Close the underside of a tabletop robot's base and carry its electrics, as one unit that drops out for service. 500 a year, indoors.

Datum: x from the base's middle, y from its front end, z from the bench.

- Base soles: undersides at z 8, inner edges at x ±188, M4 threads at x ±195, y 34, 214, 394 and 574. Rubber feet, 24 diameter, at x ±220.
- Front and rear panels lie against y 0 and y 608. Each brings an M4 screw at x 0, z 16 that needs a thread.
- Power supply, 0.66 kg: M4 threads at 50 x 150 about (118, 335), resting at z 8.
- Two circuit boards, undersides at z 14.5: M3 holes at 150 x 110 about (-105, 150) and 150 x 70 about (-105, 310).
- M4 earth studs at (135, 500) and (182, 60).

A 60 mm fan at the rear draws its air in here, near the front. Stay 4 mm off the bench, screw heads included.

The tray must earth what it carries, so I use 1.5 mm galvanised steel, laser-cut and bent: it needs no paint, and the studs meet bare metal. The sheet lies at z 6.5 to 8, against the soles. M4 button heads hang 2.2 mm lower and stay 4.3 mm off the bench.

Two bends are enough. Front and rear lips stand up to z 24, each with a hole for a clinch nut at z 16. They are 372 mm wide, so they pass between the soles with 2 mm on each side. The floor is 408 mm wide, laps each sole by 16 mm for the eight screws, and stops 4 mm short of the feet. This wider part begins 5 mm in from each end, clear of the bends.

Seventeen slots of 40 x 4 mm at y 50 let in air, about 2,660 mm² in all. The boards stand on pressed-in standoffs, so no screw shows below them.

CAD program (FreeCAD, mm):

```python
"""Bottom cover."""

import FreeCAD as App
import Part
from FreeCAD import Vector

BASE_L = 608
FOOT_H = 8
SOLE_X = 188
SHEET = 1.5
BEND_R = 1.5
LOW_SCREW_Z = 16
TRAY_HALF, TRAY_Z = 204, FOOT_H - SHEET  # bottom cover
SUPPLY_AT, EARTH_AT, FRONT_BOND_AT = (118, 335), (135, 500), (182, 60)  # supply and earth studs on the bottom cover
CPU_AT, CPU_SIZE, DRIVER_AT, DRIVER_SIZE = (-105, 150), (160, 120), (-105, 310), (160, 80)
BOARD_RIM = 5
PY = Vector(0, 1, 0)
NY = Vector(0, -1, 0)
PZ = Vector(0, 0, 1)
CLEARANCE = {3: 3.4, 4: 4.5, 5: 5.5, 6: 6.6}
CLINCH_HOLE = {3: 4.2, 4: 5.4}


def drilled(d, depth, way, at):
    return [Part.makeCylinder(d / 2, depth, Vector(*p), way) for p in at]


def clear(m, depth, way, at):
    return drilled(CLEARANCE[m], depth, way, at)


def clinched(m, way, at):
    return drilled(CLINCH_HOLE[m], SHEET, way, at)


def grid(xs, ys, z):
    return [(x, y, z) for x in xs for y in ys]


def pm(half, middle=0):
    return middle - half, middle + half


def corners(at, size, z):
    """A board's four mounting holes."""
    return grid(pm(size[0] / 2 - BOARD_RIM, at[0]), pm(size[1] / 2 - BOARD_RIM, at[1]), z)


TRAY_SCREW_X = 195
TRAY_SCREW_Y = [34 + 180 * k for k in range(4)]
LIP_HOLES = clinched(4, PY, [(0, 0, LOW_SCREW_Z)]) + clinched(4, NY, [(0, BASE_L, LOW_SCREW_Z)])
SUPPLY_SCREWS = grid(pm(25, SUPPLY_AT[0]), pm(75, SUPPLY_AT[1]), TRAY_Z)
TRAY_STANDOFFS = corners(CPU_AT, CPU_SIZE, TRAY_Z) + corners(DRIVER_AT, DRIVER_SIZE, TRAY_Z)


def slot(length, width, at):
    """A slot along Y through the floor of the cover."""
    x, y = at
    r, half = width / 2, (length - width) / 2
    a, b = Vector(x + r, y - half, TRAY_Z), Vector(x + r, y + half, TRAY_Z)
    c, d = Vector(x - r, y + half, TRAY_Z), Vector(x - r, y - half, TRAY_Z)
    wire = Part.Wire([
        Part.LineSegment(a, b).toShape(),
        Part.Arc(b, Vector(x, y + length / 2, TRAY_Z), c).toShape(),
        Part.LineSegment(c, d).toShape(),
        Part.Arc(d, Vector(x, y - length / 2, TRAY_Z), a).toShape(),
    ])
    return Part.Face(wire).extrude(Vector(0, 0, SHEET))


lip, root = LOW_SCREW_Z + 8, SHEET + BEND_R

# folded sheet with a lip at the front and the rear
width = 2 * (SOLE_X - 2)
folded = Part.makeBox(width, BASE_L, lip - TRAY_Z, Vector(-width / 2, 0, TRAY_Z))
folded = folded.cut(Part.makeBox(width + 2, BASE_L - 2 * SHEET, lip, Vector(-width / 2 - 1, SHEET, FOOT_H)))
for z, radius in ((FOOT_H, BEND_R), (TRAY_Z, BEND_R + SHEET)):
    bends = [e for e in folded.Edges
             if abs(e.Length - width) < 1e-4 and abs(e.CenterOfMass.z - z) < 1e-4]
    folded = folded.makeFillet(radius, bends)

# wider floor between the bends
floor = Part.makeBox(2 * TRAY_HALF, BASE_L - 2 * (root + 2), SHEET, Vector(-TRAY_HALF, root + 2, TRAY_Z))
floor = floor.makeFillet(3, [e for e in floor.Edges if e.BoundBox.ZLength > SHEET / 2])

cover = folded.fuse(floor).removeSplitter()  # it is also the tray of the electrics

tools = [slot(40, 4, (18 * k, 50)) for k in range(-8, 9)]  # air inlets
tools += clear(4, SHEET, PZ, grid(pm(TRAY_SCREW_X), TRAY_SCREW_Y, TRAY_Z) + SUPPLY_SCREWS)
tools += clinched(3, PZ, TRAY_STANDOFFS)
tools += drilled(4, SHEET, PZ, [(*at, TRAY_Z) for at in (EARTH_AT, FRONT_BOND_AT)])
tools += LIP_HOLES
cover = cover.cut(tools)

result = cover
Part.show(result)
```
